The base of a benchtop food texture analyser carries the sample, the post and the electronics; 200 are needed a year. Positions are (right, back) in mm from the probe axis. A 40 mm square post stands at (0, 167), with M6 threads at ±14 both ways and 5 mm dowels at ±14 across. Fixtures need M6 threads at (±62.5, 16). Boards of 70 × 100 at (49, 78) and 56 × 60 at (−52, 70) hang on M3 standoffs, 5 mm inside their corners. The top takes a 16 mm stop button at (−56, 167) and a 16 mm socket at (45, 165); the front a name plate and, at 75, a 19 mm button; the rear 12 mm sockets at −71 and −45, a D-sub 9 at 54 and an 8 mm jack at 80. Rubber feet and a cover close the underside. Tests press up to 260 N at the axis while the post pulls up. Spills must not reach the boards through the fixture threads; 160 mm dishes stand fully on top.

The load runs from the sample back to the post, so the base must be stiff along that line and hollow elsewhere. At this volume I mill it from 6061 plate and anodise it; a casting would need a pattern and still be machined.

The block is 210 × 290 × 55 mm, with its front edge 93 mm ahead of the axis for the 160 mm dish. A pocket from below leaves a 10 mm deck. A 16 mm wide rib makes it 25 mm deep between sample and post, and a solid 56 mm wide boss stands under the post. The post's screws enter from below in counterbores that leave 25 mm of metal under their heads.

The fixture threads sit in bosses as deep as the rib. They are blind, with about 7 mm of floor, so liquid stops there. The deck is thinned to 4 mm round the stop button and socket, and the rear wall is 4 mm, to suit panel nuts. Pocket corners have an 8.5 mm radius for a stout cutter.

The part in build123d (millimetres):

```python
"""Base."""

from build123d import *

LEAD_IN = 0.5
EDGE_BREAK = 0.3  # on the milled edges that a hand meets
PITCH = {2: 0.4, 2.5: 0.45, 3: 0.5, 4: 0.7, 5: 0.8, 6: 1}
CLEARANCE = {2.5: 2.9, 3: 3.4, 4: 4.5, 5: 5.5, 6: 6.6}
COUNTERBORE = {4: 8, 6: 11}


def corners(x, y):
    return [(-x, -y), (x, -y), (x, y), (-x, y)]


BASE_W, BASE_D, BASE_H, BASE_R, BASE_EDGE = 210, 290, 55, 10, 1
FRONT = -93
REAR = FRONT + BASE_D
BASE_Y = FRONT + BASE_D / 2
DECK_T, WALL, REAR_WALL, POCKET_R = 10, 10, 4, 8.5
POCKET_DEPTH = BASE_H - DECK_T
BOSS_W, BOSS_FRONT, RIB_W, RIB_H, LUG_R = 56, 139, 16, 15, 8
FEET = [(x, y) for y in (-38, 165) for x in (-92, 92)]
COVER_EDGE = 5
COVER_SCREWS = [(0, FRONT + COVER_EDGE), (0, REAR - COVER_EDGE), *[(s * (BASE_W / 2 - COVER_EDGE), y) for s in (-1, 1) for y in (0, 110)]]
COVER_TAP, FOOT_TAP = 8, 10
FIXTURE_X, FIXTURE_Y, FIXTURE_SINK = 62.5, 16, 13.5
FIXTURE_HOLES = [(-FIXTURE_X, FIXTURE_Y), (FIXTURE_X, FIXTURE_Y)]
FIXTURE_TAP = 15  # blind, in bosses as deep as the rib, so that nothing spilt on the deck reaches the boards
RECESS_W, RECESS_H, RECESS_DEPTH, RECESS_R, RECESS_X, RECESS_Z = 91, 33, 2.5, 2.5, -44.5, 26
PANEL_Z = BASE_H / 2
PANEL_T, PANEL_RELIEF_D, PANEL_PLAY = 4, 28, 0.2
POWER_X, POWER_D = 75, 19
STOP_AT, STOP_D = (-56, 167), 16
DECK_SOCKET_AT, DECK_SOCKET_D = (45, 165), 16
MOTOR_SOCKET_X, CELL_SOCKET_X, REAR_SOCKET_D = -71, -45, 12
JACK_X, JACK_D = 80, 8
SERIAL_X, SERIAL_W, SERIAL_H, SERIAL_R, SERIAL_PITCH = 54, 19.5, 11, 2.5, 25  # D-sub 9 panel cut-out
BOARD_EDGE = 5
STANDOFF_TAP = 6
CONTROLLER_SIZE, CONTROLLER_AT = (70, 100), (49, 78)
DRIVER_SIZE, DRIVER_AT = (56, 60), (-52, 70)


def board_holes(size):
    return corners(size[0] / 2 - BOARD_EDGE, size[1] / 2 - BOARD_EDGE)


STANDOFFS = [(cx + x, cy + y) for size, (cx, cy) in ((CONTROLLER_SIZE, CONTROLLER_AT), (DRIVER_SIZE, DRIVER_AT)) for x, y in board_holes(size)]
POST_Y = 167
POST_PORT = 14
POST_SCREWS = corners(POST_PORT, POST_PORT)
POST_DOWELS = [(-POST_PORT, 0), (POST_PORT, 0)]
DOWEL_L = 16
DOWEL_CORE = 4.7
DOWEL_TIGHT = 4.98
POST_GRIP = 25  # metal under the heads of the post's screws
HANGING = (Align.CENTER, Align.CENTER, Align.MAX)
FACE_DOWN = Rot(180, 0, 0)
FACE_FRONT = Rot(90, 0, 0)


def half_section(*points):
    """The section of a turned piece from (diameter, z) pairs."""
    with BuildSketch(Plane.XZ) as section:
        Polygon(*[(d / 2, z) for d, z in points], align=None)
    return section.sketch


def drill_depth(d, tap_depth):
    """How deep the tap drill's full diameter goes."""
    return tap_depth + 1.6 * PITCH[d]


def tapped(d, depth):
    """The room of a blind tapped hole that enters along -z."""
    core, drilled = d - PITCH[d], drill_depth(d, depth)
    with BuildPart() as hole:
        revolve(half_section((0, 0), (d, 0), (d, -depth), (core, -depth), (core, -drilled), (0, -drilled - 0.3 * core)), Axis.Z)
    return hole.part


def bore(d, depth):
    """Cuts a flat-bottomed hole along -z at the current locations."""
    Cylinder(d / 2, depth, align=HANGING, mode=Mode.SUBTRACT)


def dowel_hole(d, depth):
    """The room of a blind reamed hole with its lead-in, which enters along -z."""
    with BuildPart() as hole:
        revolve(half_section((0, 0), (d + 2 * LEAD_IN, 0), (d, -LEAD_IN), (d, -depth), (DOWEL_CORE, -depth), (DOWEL_CORE, -depth - 2), (0, -depth - 2 - 0.3 * DOWEL_CORE)), Axis.Z)
    return hole.part


def base_outline(inset=0):
    with BuildSketch() as outline:
        with Locations((0, BASE_Y)):
            RectangleRounded(BASE_W - 2 * inset, BASE_D - 2 * inset, BASE_R - inset)
    return outline.sketch


def base_pocket():
    """The room under the deck, round the post's boss and the feet's lugs"""
    with BuildSketch() as pocket:
        with Locations((0, FRONT + WALL)):
            Rectangle(BASE_W - 2 * WALL, BASE_D - WALL - REAR_WALL, align=(Align.CENTER, Align.MIN))
        with Locations((0, BOSS_FRONT)):
            Rectangle(BOSS_W, REAR - BOSS_FRONT, align=(Align.CENTER, Align.MIN), mode=Mode.SUBTRACT)
        with Locations(*FEET):
            Circle(LUG_R, mode=Mode.SUBTRACT)
        fillet([v for v in pocket.vertices() if abs(abs(v.X) - (BASE_W / 2 - WALL)) < 0.01 or abs(v.X) < BOSS_W], POCKET_R)
    return pocket.sketch


def base_bays():
    """The pocket's deep part, on each side of the rib that carries the test load to the post, and round the bosses of the fixture threads"""
    with BuildSketch() as bays:
        add(base_pocket())
        with Locations((0, BASE_Y)):
            Rectangle(RIB_W, BASE_D, mode=Mode.SUBTRACT)
        with Locations((-BASE_W / 2, FIXTURE_Y), (BASE_W / 2, FIXTURE_Y)):
            SlotCenterToCenter(BASE_W - 2 * FIXTURE_X, RIB_W, mode=Mode.SUBTRACT)
        at_rib = [v for v in bays.vertices() if abs(abs(v.X) - RIB_W / 2) < 0.01]
        at_bosses = [v for v in bays.vertices() if abs(abs(v.X) - (BASE_W / 2 - WALL)) < 0.01 and abs(v.Y - FIXTURE_Y) < RIB_W]
        fillet(at_rib + at_bosses, POCKET_R)
    return bays.sketch


with BuildPart() as base:
    extrude(base_outline(), BASE_H)
    chamfer(base.edges().group_by(Axis.Z)[-1], BASE_EDGE)
    extrude(base_pocket(), POCKET_DEPTH - RIB_H, mode=Mode.SUBTRACT)
    extrude(base_bays(), POCKET_DEPTH, mode=Mode.SUBTRACT)
    chamfer(base.faces().sort_by(Axis.Z)[0].edges(), EDGE_BREAK)
    # From below: cover, feet, boards, post
    for places, z, hole in ((COVER_SCREWS, 0, tapped(3, COVER_TAP)), (FEET, 0, tapped(4, FOOT_TAP)), (STANDOFFS, POCKET_DEPTH, tapped(3, STANDOFF_TAP))):
        with Locations(*[Pos(x, y, z) * FACE_DOWN for x, y in places]):
            add(hole, mode=Mode.SUBTRACT)
    with Locations(*[Pos(x, POST_Y + y, 0) * FACE_DOWN for x, y in POST_SCREWS]):
        CounterBoreHole(CLEARANCE[6] / 2, COUNTERBORE[6] / 2, BASE_H - POST_GRIP)
    # Deck: dowels, fixture threads, stop button and limit socket
    with Locations(*[(x, POST_Y + y, BASE_H) for x, y in POST_DOWELS]):
        add(dowel_hole(DOWEL_TIGHT, DOWEL_L / 2), mode=Mode.SUBTRACT)
    with Locations(*[(x, y, BASE_H) for x, y in FIXTURE_HOLES]):
        add(tapped(6, FIXTURE_TAP), mode=Mode.SUBTRACT)
        Cone(0, FIXTURE_SINK / 2, FIXTURE_SINK / 2, align=HANGING, mode=Mode.SUBTRACT)
    for (x, y), d in ((STOP_AT, STOP_D), (DECK_SOCKET_AT, DECK_SOCKET_D)):
        with Locations((x, y, BASE_H)):
            bore(d + PANEL_PLAY, DECK_T)
        with Locations((x, y, BASE_H - PANEL_T)):
            bore(PANEL_RELIEF_D, DECK_T - PANEL_T)
    # Front: name plate and power button
    with BuildSketch(Plane.XZ.offset(-FRONT)):
        with Locations((RECESS_X, RECESS_Z)):
            RectangleRounded(RECESS_W, RECESS_H, RECESS_R)
    extrude(amount=-RECESS_DEPTH, mode=Mode.SUBTRACT)
    chamfer(base.faces().sort_by(Axis.Y)[0].inner_wires().edges(), EDGE_BREAK)
    with Locations(Pos(POWER_X, FRONT, PANEL_Z) * FACE_FRONT):
        bore(POWER_D + PANEL_PLAY, WALL)
    # Rear: motor, cell, serial and supply sockets
    with BuildSketch(Plane.XZ.offset(-REAR)):
        with Locations((MOTOR_SOCKET_X, PANEL_Z), (CELL_SOCKET_X, PANEL_Z)):
            Circle((REAR_SOCKET_D + PANEL_PLAY) / 2)
        with Locations((JACK_X, PANEL_Z)):
            Circle((JACK_D + PANEL_PLAY) / 2)
        with Locations((SERIAL_X, PANEL_Z)):
            RectangleRounded(SERIAL_W, SERIAL_H, SERIAL_R)
            with GridLocations(SERIAL_PITCH, 0, 2, 1):
                Circle(3 / 2)
    extrude(amount=REAR_WALL, mode=Mode.SUBTRACT)

result = base.part
```
